Six of these beams form the forearms and the moving back struts of a toy figure, 120,000 a year, and children should be able to use them anywhere else in the kit. Pegs, pins and axles pass through it crosswise at places that differ with its use, measured from the first: 0, 30, 50 and 70 mm; 0, 20, 70 and 80 mm; or 0, 20, 60, 70 and 80 mm. Each needs the system's hole, 7.0 mm with 7.8 mm mouths 1.5 mm deep at both faces, other beams may lie against it on a 10 mm grid on all sides, and a child may press a pin into its middle with 40 N while only its ends are supported.

All the places lie on the 10 mm grid and the longest span is 80 mm, so nine evenly spaced holes cover every use with one mould. The beam is 9.9 mm square and 89.9 mm long, which leaves 0.1 mm to each neighbour.

The weakest section is through a hole's mouths, where about 1 mm of wall is left on each side. Pressing with 40 N at mid-span gives 40 × 80 / 4 = 800 N mm, and over a section modulus of about 38 mm³ that is 21 MPa, roughly half of what ABS stands. ABS also shrinks little, which helps the hole pitch.

The mould parts at mid-height, so the sides are drafted from there to both faces. The holes are drafted too, except for a straight waist of 2.9 mm in their middle, which is short enough to slip off the core pins. Solid plastic between the holes would sink and pull them out of round, so three-cornered pockets are cored from both faces, down to a 1.5 mm web. The corners are rounded by 0.8 mm for small hands.

The model, in CadQuery:

```python
"""Nine-hole beam. It lies along x with its holes along z. The origin is the middle of the beam, so the first hole is at x = -40."""

import math
import cadquery as cq

PITCH = 10
GAP = 0.1  # between neighbours on the grid
BEAM = PITCH - GAP
BEAM_CORNER = 0.8
DRAFT, ROUND_DRAFT = 0.6, 0.9  # degrees, on walls and on holes and bosses
LEAN = math.tan(math.radians(ROUND_DRAFT))
BORE = 7
MOUTH, MOUTH_DEPTH, WAIST_DEPTH = 7.8, 1.5, 3.5
CORE_POCKET = [(-1.6, 3.8), (0, 1.7), (1.6, 3.8)]  # between two holes, at each edge
BEAM_WEB = 1.5


def cells(count):
    """The middles of a row of holes on the grid."""
    return [PITCH * (k - (count - 1) / 2) for k in range(count)]


def stepped_hole(height=BEAM):
    """The system's hole, about its middle: a bore with a wider mouth at each face."""
    flank = [
        (0, -GAP),
        (MOUTH / 2 + 0.03, -GAP),
        (MOUTH / 2 - 0.02, MOUTH_DEPTH),
        (BORE / 2 + (WAIST_DEPTH - MOUTH_DEPTH) * LEAN, MOUTH_DEPTH),
        (BORE / 2, WAIST_DEPTH),
    ]
    half = [(r, depth - height / 2) for r, depth in flank]
    return (
        cq.Workplane("XZ")
        .polyline(half + [(r, -z) for r, z in half[::-1]])
        .close()
        .revolve(360, (0, 0, 0), (0, 1, 0))
    )


def core_pockets(height=BEAM):
    """The four three-cornered pockets between two holes of a row along x."""
    return (
        cq.Workplane("XY", origin=(0, 0, -height / 2))
        .polyline(CORE_POCKET)
        .close()
        .extrude((height - BEAM_WEB) / 2, taper=1)
        .mirror("XY", union=True)
        .mirror("XZ", union=True)
    )


count = 9
height = BEAM

places, length = cells(count), count * PITCH - GAP
body = (
    cq.Workplane("XY")
    .placeSketch(cq.Sketch().rect(length, BEAM).vertices().fillet(BEAM_CORNER))
    .extrude(height / 2, both=True, taper=DRAFT)
)

pockets = core_pockets(height)
for x in places[:-1]:
    body = body.cut(pockets.translate((x + PITCH / 2, 0, 0)))

hole = stepped_hole(height)
for x in places:
    body = body.cut(hole.translate((x, 0, 0)))

result = body
```
